A standing driver steers our tow tractor with a tiller and holds on to it as well. This is the handle for the left hand.

Origin: the tiller's axis at the top of the console, x to the driver's left, y rearward, z up. The head's flank is at x 47. It has a socket of 44.5 mm (y) × 26.5 mm (z), centred at y 14, z 75 and reaching inward past x 13. An M5 screw comes up from below at x 28, y 19 into a 9 mm melt-in insert.

The thumb works a lever at y 148, z 158 that stands out to x 56, so the hand must end up beside it. Stay within x 215. The driver may lean on the handle with 300 N, downward. Temperature 0 to 40 °C, bare or gloved hands, 120 a year.

The hand belongs beside the thumb lever, but the fixing is lower and farther forward. So the grip is a loop: it leaves the head sideways, turns up and back in a plane tilted 31°, and bends inward again to end at x 70, 14 mm short of the lever.

Where the hand closes, the section is about 34 mm thick. At the head it spreads to 98 × 46 mm. Such a shape suits powder-printed PA12, which needs no supports and no mould. The loop is hollow with a 2.5 mm wall, and a 12 mm hole through the root lets the powder out.

At the root, 300 N at x 175 act 128 mm from the head: 38 Nm. They also act up to 109 mm behind the tenon's middle and twist it with 33 Nm. A 44 × 26 mm tenon takes this with 8 MPa in bending and 5 MPa in shear, together about 11 MPa. The thin loop is loaded more: 300 N at its inner end act 126 mm from the outer bend, which gives up to 21 MPa there. The tenon reaches 34 mm into the head, and a 12 mm thick wall joins it to the loop. The insert sits in the tenon's underside.

The part in CadQuery (millimetres):

```python
"""Left grip."""

import math
import cadquery as cq

HEAD_W = 94
GRIP_TILT, GRIP_ROOT = 31, (14, 76)
GRIP_ROWS = [(47, 0, 0, 49, 23), (80, 1, 4, 48, 23), (112, 6, 13, 44, 22), (141, 18, 32, 36, 20), (163, 41, 60, 25, 18), (173, 70, 82, 18, 17), (175, 100, 90, 17, 17),
             (173, 127, 105, 17, 17), (161, 147, 140, 17, 17), (140, 154, 176, 17, 17), (116, 154, 180, 17, 17), (93, 154, 180, 17, 17), (70, 154, 180, 17, 17)]  # x, up the loop, heading, half width, half depth
TENON_AT, TENON, GRIP_ROOT_WALL = (14, 75), (44, 26, 34), 12  # of a grip in the head
HEAD_SCREWS = (56, 38)
PRINT_WALL = 2.5


def sin(a):
    return math.sin(math.radians(a))


def cos(a):
    return math.cos(math.radians(a))


def from_head(part):
    """A part drawn in the head's frame, brought into the grip's."""
    return part.translate((0, -GRIP_ROOT[0], -GRIP_ROOT[1])).rotate((0, 0, 0), (1, 0, 0), -GRIP_TILT)


def grip_loft(wall=0):
    sections = []
    for x, up, heading, wide, thick in GRIP_ROWS:
        end = {GRIP_ROWS[0][:2]: GRIP_ROOT_WALL, GRIP_ROWS[-1][:2]: 4}.get((x, up), 0) if wall else 0
        plane = cq.Plane(origin=(x + end, up, 0), xDir=(-sin(heading), cos(heading), 0), normal=(cos(heading), sin(heading), 0))
        face = cq.Face.makePlane(length=2 * (thick - wall), width=2 * (wide - wall))
        rounded = face.fillet2D(thick - 4 - wall, face.Vertices())
        sections.append(rounded.moved(cq.Location(plane)).outerWire())
    return cq.Workplane(obj=cq.Solid.makeLoft(sections))


def make_left_grip():
    """Drawn in the plane of its loop."""
    w, h, deep = TENON
    tenon = cq.Workplane("XY").box(deep, w, h).translate((HEAD_W / 2 - deep / 2, *TENON_AT))
    powder_hole = (
        cq.Workplane("YZ", origin=(HEAD_W / 2 + GRIP_ROOT_WALL + 4, 0, 0))
        .center(TENON_AT[0] - 11, TENON_AT[1])
        .circle(12 / 2)
        .extrude(-(deep + GRIP_ROOT_WALL + 5))
    )  # lets the powder out
    screw_hole = (
        cq.Workplane("XY", origin=(0, 0, TENON_AT[1] - h / 2))
        .center(HEAD_SCREWS[0] / 2, HEAD_SCREWS[1] / 2)
        .circle(6 / 2)
        .extrude(17)
    )
    return (
        grip_loft()
        .cut(grip_loft(PRINT_WALL))
        .union(from_head(tenon))
        .cut(from_head(powder_hole))
        .cut(from_head(screw_hole))
    )


result = make_left_grip()
```
